At one end of our switch, the mechanism housing and the end bracket are tied only at the rear. Design the wall that ties their fronts and covers the open side between housing and hood.

Take x from the middle of the joint and depth from the mounting face. Both neighbours are 95 mm high, with fronts at depth 60. They share two H-shaped slots, 41 mm above and below the middle: 10 mm across the joint, heads 2 × 5 mm, web 1.8 mm, 16.5 mm deep, tapering 0.6° a side. The mechanism has pockets 0.7 mm deep and 6.6 mm wide at heights ±27, depth 47.5 to 50.2; its face is at x = −1.5. The bracket's is at +0.5 and hollow between heights ±34, so there is room for a tongue to spring.

In front of depth 60 the bracket stands at x = +1.4 and, from depth 87, the hood's skirt at −1.4. The skirt has a notch at heights 4 to 17.5, which runs on to depth 105.

The handle's 7 Nm, taken 1.3 times for margin, is 9.1 Nm and could pull one slot with 9,100 / 82 = 111 N. Nothing live is near. Indoor cabinet, 30,000 a year.

Hood and bracket leave 2.8 mm between them, so the wall is a flat plate 2.4 mm thick with 0.2 mm free on each side. It matches the 95 mm height of its neighbours and runs from depth 60 to 103.5. That laps the hood's skirt by 16.5 mm and covers the side of the mechanism. Only at the skirt's notch does a slit stay open, 1.5 mm by about 13 mm, with nothing live behind it. The wall should cover that too, so its front edge must move from depth 103.5 to 106.5, 1.5 mm past the notch.

It is injection moulded in PA6-GF30 V0, because the feet and barbs then come with the plate and no screws are needed.

Two H-shaped feet reach 15.5 mm into the slots. They are about 0.06 mm larger than the slots and share their taper, so pressing them home wedges both neighbours together. At 111 N a foot's web, about 1.7 × 15.5 mm, sees only 4 MPa.

A wedge can work loose, so two 6 mm wide tongues run down the joint and their barbs drop into the mechanism's pockets. Small ledges at the root of the feet stand on the module fronts. With nothing live nearby, the plate needs no insulating skirts.

The model, in build123d:

```python
"""Side wall."""

from functools import cache
from build123d import *

PITCH = 35
GAP = 3
HALF, DEPTH, WALL, DRAFT = 47.5, 60, 2, 0.6
KEY_Z, KEY_L, KEY_H, KEY_WEB, KEY_HEAD, KEY_DEEP = 41, 10, 5, 1.8, 2, 16
WALL_BARB = 50
BARB_Z = 27
BARB_W = 6
WEB = 2.4
FRONT = 125
CROWN_Z = 32
PIVOT_Y = 120
PIVOT_Z = 42
PIVOT_D = 4
FLANGE_Y = 114
LOCK_TIP = 115.5
LOCK_Z = (29.5, 34)
BOTH = (1, -1)
ADD = Mode.ADD
CUT = Mode.SUBTRACT


def at_x(x):
    return Plane.YZ.offset(x)


def at_y(y):
    """A sketch plane in x and z; its normal points to the rear."""
    return Plane.XZ.offset(-y)


def outline(points, mode=ADD):
    """Sketches a polygon; a third number rounds that corner."""
    face = Face(Wire.make_polygon([p[:2] for p in points]))
    for x, y, *radius in points:
        if radius:
            face = face.fillet_2d(radius[0], [face.vertices().sort_by_distance((x, y, 0))[0]])
    add(face, mode=mode)


def field(x0, x1, y0, y1, *radius, mode=ADD):
    """Sketches a rectangle between limits."""
    outline([(x, y, *radius) for x, y in ((x0, y0), (x1, y0), (x1, y1), (x0, y1))], mode)


def pull(part, depth, mode=ADD, angle=DRAFT):
    """Extrudes the last sketch, narrowing by the mould's draft."""
    plane = part.pending_face_planes[0]
    neutral = plane if depth > 0 else plane.reverse()
    for prism in extrude(amount=depth, mode=Mode.PRIVATE, clean=False).solids():
        sides = [f for f in prism.faces() if abs(f.normal_at().dot(plane.z_dir)) < 0.5]
        add(prism.draft(sides, neutral, angle), mode=mode)


def block(plane, x0, x1, y0, y1, depth):
    """A drafted rib, tongue or pocket."""
    with BuildPart() as part:
        with BuildSketch(plane):
            field(x0, x1, y0, y1)
        pull(part, depth)
    return part.part


def pegs(plane, places, d, depth, angle=DRAFT):
    """Drafted bosses, pegs or cored holes."""
    with BuildPart() as part:
        with BuildSketch(plane):
            with Locations(*places):
                Circle(d / 2)
        pull(part, depth, angle=angle)
    return part.part


@cache
def keys(y, depth, places=(KEY_Z, -KEY_Z), over=0):
    """The H section that ties two modules together, tapered as a wedge."""
    with BuildPart() as part:
        with BuildSketch(at_y(y)):
            with Locations(*[(0, z) for z in places]):
                Rectangle(KEY_L - KEY_HEAD, KEY_WEB + over)
                with GridLocations(KEY_L - KEY_HEAD, 1, 2, 1):
                    Rectangle(KEY_HEAD + over, KEY_H + over)
        pull(part, -depth)
    return part.part


def barb(root, face, width):
    """A tongue in the gap between two modules; its barb drops into the side of one."""
    on, side = 1 if face > root else -1, GAP / 2
    with BuildPart() as part:
        with BuildSketch():
            outline([(0, root), (side - 0.2, root), (side - 0.2, face), (side + 0.5, face), (side + 0.5, face + on * 0.4), (side - 0.3, face + on * 2.2), (0, face + on * 2.2)])
        extrude(amount=width / 2, both=True)
    return part.part


SLOT_Z = PIVOT_Z + PIVOT_D / 2 + 0.1


@cache
def bay_slots(sides):
    with BuildPart() as part:
        with BuildSketch(at_y(FLANGE_Y + 1)):
            for side in sides:
                for s in BOTH:
                    field(side * (WEB / 2 + 0.05), side * 5.6, s * SLOT_Z, s * (HALF + 1))
        pull(part, FLANGE_Y + 1 - 92)
    return part.part


# No fuse bay adjoins this wall, so sides is empty. That gives it a straight front edge and turns its barbs toward the
# mechanism. The steps under "for side in sides", "if sides" and "if -1 in sides" make the pivots, slots and skirts
# of the walls beside fuse bays, and do nothing here.
sides = ()
front = 103.5

crown = [(front - 3.2, HALF, 3), (front, CROWN_Z - 8, 80), (front, 8 - CROWN_Z, 80), (front - 3.2, -HALF, 3)] if sides else [(front, HALF, 3), (front, -HALF, 3)]
with BuildPart() as part:
    with BuildSketch(Plane.YZ):
        outline([(DEPTH, -HALF), (DEPTH, HALF), *crown])
    extrude(amount=WEB / 2, both=True)
    add(keys(DEPTH + 1, -0.5 - KEY_DEEP, over=0.08))
    with Locations((0, 0, BARB_Z), (0, 0, -BARB_Z)):
        add(barb(DEPTH, WALL_BARB, BARB_W), rotation=(0, 0 if sides else 180, 0))
    for side in BOTH:
        for s in BOTH:
            add(block(Plane.YZ, DEPTH, DEPTH + WALL, s * (KEY_Z - 3), s * (HALF - 1), side * (KEY_L / 2 + 0.3)))
    for side in sides:
        for s in BOTH:
            with BuildSketch(Plane.YZ):
                outline([(y, s * z) for y, z in ((DEPTH, HALF), (106, HALF), (FLANGE_Y, HALF - 1.5), (FLANGE_Y, SLOT_Z + 0.1), (106, HALF - WALL), (DEPTH, HALF - WALL))])
            pull(part, side * (PITCH / 2 - 0.08))
            add(block(at_x(side * PITCH / 2), 95, FRONT, s * (HALF - 5), s * (HALF + 1), -side * 2), mode=CUT)  # vent
        for z, length in ((-PIVOT_Z, 5.5), (PIVOT_Z, 2.7)):  # the cover's pivot, and the peg that it shuts on
            add(pegs(Plane.YZ, [(PIVOT_Y, z)], PIVOT_D, side * length))
    if sides:
        for s in BOTH:  # skirts reach down between the modules, beside the fuses' live end plates
            add(block(Plane.YZ, WALL_BARB + 3, DEPTH + 1, s * 15.5, s * 36.8, WEB / 2))
        add(bay_slots(sides), mode=CUT)
        with Locations(Plane.YZ), Locations((PIVOT_Y - 1.2, 0)):
            Cylinder(1.5, WEB, mode=CUT)  # the cover's catch
    if -1 in sides:
        with BuildSketch(at_x(-WEB / 2)):  # room for the cover lock, open to the rear so that the wall slides over it
            outline([(DEPTH - 1, -5), (LOCK_TIP + 1.5, 25.5), (LOCK_TIP + 1.5, 39.6), (100, 39.6), (DEPTH - 1, LOCK_Z[1] + 1)])
        pull(part, WEB / 2, CUT)

result = part.part
```
